- Presents a power button and a charging socket at the side of a small robot.
- Datum: the base plate's top and the panel's front face; x runs along the panel from its middle.
- Button and socket: each has an M16 x 1 barrel, 7 mm long, with a 2.5 mm nut behind, 19 across flats. In front they are up to 19 mm across. The button reaches 22 mm behind the front face, with leads beyond.
- Base plate: two 3.4 mm holes at x ±25, 9.5 mm behind the front face.
- Room along x: from -37.5, where a circuit board ends, to +41, where a motor bracket starts.
- Load: a careless push of 50 N on the button or the plug.
- Pupils' hands, dry rooms. 500 a year.

Two controls facing sideways above a flat plate call for a simple angle. I cut it by laser from 1.5 mm aluminium 5052, bend it once and anodise it. The sheet and a nut take 4 mm of the 7 mm barrels.

The panel is 60 mm long, inside the 78.5 mm available. The two 16.3 mm holes are 28 mm apart, so at least 6 mm is left between the nuts' corners for a spanner. They sit 21.5 mm up, which keeps the bodies and leads above the foot and its screws.

The foot runs 16 mm back under the controls and takes no room in front. A 50 N push at 21.5 mm makes 1,075 N mm in the foot. Across its two screw holes, where 53.2 x 1.5 mm is left, that is 54 MPa, which the alloy bears. The panel is 39 mm high, and its top corners are cut off by 10 mm, so no sharp corner stands up by the hand.

The part in FreeCAD (millimetres):

```python
"""Switch bracket."""

import math
import FreeCAD as App
import Part
from FreeCAD import Vector

M3_CLEAR = 3.4
PLATE_CORNER = 1
THIN_T, THIN_BEND = 1.5, 1.5  # the sheet, and the inside radius of its bend
PANEL_L, PANEL_H, PANEL_CUT, PANEL_FOOT = 60, 39, 10, 16
PANEL_HOLE, PANEL_PITCH, PANEL_HOLE_Z = 16.3, 28, 21.5  # for M16 x 1 barrels
PANEL_SCREWS = [(-25, 9.5), (25, 9.5)]


def point(y, z):
    """A point of the side profile, at the left end of the bracket."""
    return Vector(-PANEL_L / 2, y, z)


t = THIN_T
r = THIN_BEND + t  # outside radius of the bend, and both coordinates of its centre
outer = r - r * math.sqrt(0.5)
inner = r - THIN_BEND * math.sqrt(0.5)
side = Part.Wire([
    Part.LineSegment(point(r, 0), point(PANEL_FOOT, 0)).toShape(),
    Part.LineSegment(point(PANEL_FOOT, 0), point(PANEL_FOOT, t)).toShape(),
    Part.LineSegment(point(PANEL_FOOT, t), point(r, t)).toShape(),
    Part.Arc(point(r, t), point(inner, inner), point(t, r)).toShape(),
    Part.LineSegment(point(t, r), point(t, PANEL_H)).toShape(),
    Part.LineSegment(point(t, PANEL_H), point(0, PANEL_H)).toShape(),
    Part.LineSegment(point(0, PANEL_H), point(0, r)).toShape(),
    Part.Arc(point(0, r), point(outer, outer), point(r, 0)).toShape(),
])
bracket = Part.Face(side).extrude(Vector(PANEL_L, 0, 0))

# top corners of the panel
bracket = bracket.makeChamfer(PANEL_CUT, [
    e for e in bracket.Edges
    if abs(abs(e.CenterOfMass.x) - PANEL_L / 2) < 0.01 and abs(e.CenterOfMass.z - PANEL_H) < 0.01
])
# front corners of the foot
bracket = bracket.makeFillet(PLATE_CORNER, [
    e for e in bracket.Edges
    if abs(abs(e.CenterOfMass.x) - PANEL_L / 2) < 0.01 and abs(e.CenterOfMass.y - PANEL_FOOT) < 0.01
])

holes = [Part.makeCylinder(M3_CLEAR / 2, t + 2, Vector(x, y, -1)) for x, y in PANEL_SCREWS]
for x in (-PANEL_PITCH / 2, PANEL_PITCH / 2):
    holes.append(Part.makeCylinder(PANEL_HOLE / 2, t + 2, Vector(x, -1, PANEL_HOLE_Z), Vector(0, 1, 0)))

result = bracket.cut(holes)
Part.show(result)
```
